A servo turns the upper body of a home robot, which rests on its own turntable, and this part must pass on the torque, up to 1.2 N m at stall, without passing weight or tilt back to the servo. Taking the servo horn's face as z = 0, the horn is 18 mm across, with a 5 mm pilot 1.4 mm high and four M2 threads on a 14 mm circle; the turntable round it offers a square socket of 18.2 mm with 2 mm corners, from z = 0.5 to 6, open at the top, with a shallow groove in the middle of each side. One is needed for each robot, 1,000 a year, for use indoors.

To give torque and nothing else, the part floats: an 18 mm square in the 18.2 mm socket, free to slide up and down. The 0.1 mm a side takes up small errors between the two axes and costs about ±0.8° of play.

At stall the four corners, bearing about 7 mm off the middle of each side, see 1.2 / (4 × 0.007) = 43 N each. Glass-filled nylon carries that, and moulding gives the square directly.

The part is a cup, 6 mm high, with 1.6 mm walls and a 2 mm floor. The 14.8 mm well takes the four M2 screw heads below the rim, so nothing stands above the cup. The floor has a 5.2 mm hole that centres on the horn's pilot. The sides taper by 0.6° toward the horn for release, and the gate's stub lies in one of the socket's grooves.

The part in OpenSCAD (millimetres):

```openscad
// Waist coupling. A square cup on the horn. It turns the turntable but floats in it, so that the servo gives only torque. Heights are the robot's: the horn's face lies at z = 113.

$fn = 96;
eps = 0.01;

WALL = 2;  // the cup's floor, and the deck over the servo
MOULD_PLAY = 0.2;
BASE_TOP = 114;  // the robot's base: height of its top
SERVO_FACE = 12.5;
HORN_FACE = 16;
HORN_PCD = 14;
HORN_PILOT = 5;
HORN_HOLES = [for (a = [45, 135, 225, 315]) HORN_PCD / 2 * [cos(a), sin(a)]];
DECK_Z = BASE_TOP - 2.5;
COUPLING = 18;
COUPLING_HIGH = 6;
WAIST_HORN = DECK_Z - WALL - SERVO_FACE + HORN_FACE;
DRAFT = 0.6;

top = WAIST_HORN + COUPLING_HIGH;

// A rounded square block, width wide at start; draft narrows it toward end, below. It runs on past start by over.
module prism(width, corner, start, end, draft, over = 0) {
    at = width / 2 - corner;
    hull()
        for (x = [-at, at], y = [-at, at])
            translate([x, y, end])
                cylinder(
                    h = start - end + over,
                    r1 = corner - (start - end) * tan(draft),
                    r2 = corner + over * tan(draft)
                );
}

module horn_holes(start, end, play = MOULD_PLAY) {
    translate([0, 0, start - eps]) {
        cylinder(h = end - start + 2 * eps, d = HORN_PILOT + play);
        for (p = HORN_HOLES)
            translate(p)
                cylinder(h = end - start + 2 * eps, d = 2 + play);
    }
}

difference() {
    prism(COUPLING, 2, top, WAIST_HORN, DRAFT);
    prism(COUPLING - 3.2, 1, top, WAIST_HORN + WALL, DRAFT, eps);
    horn_holes(WAIST_HORN, WAIST_HORN + WALL);
}
```
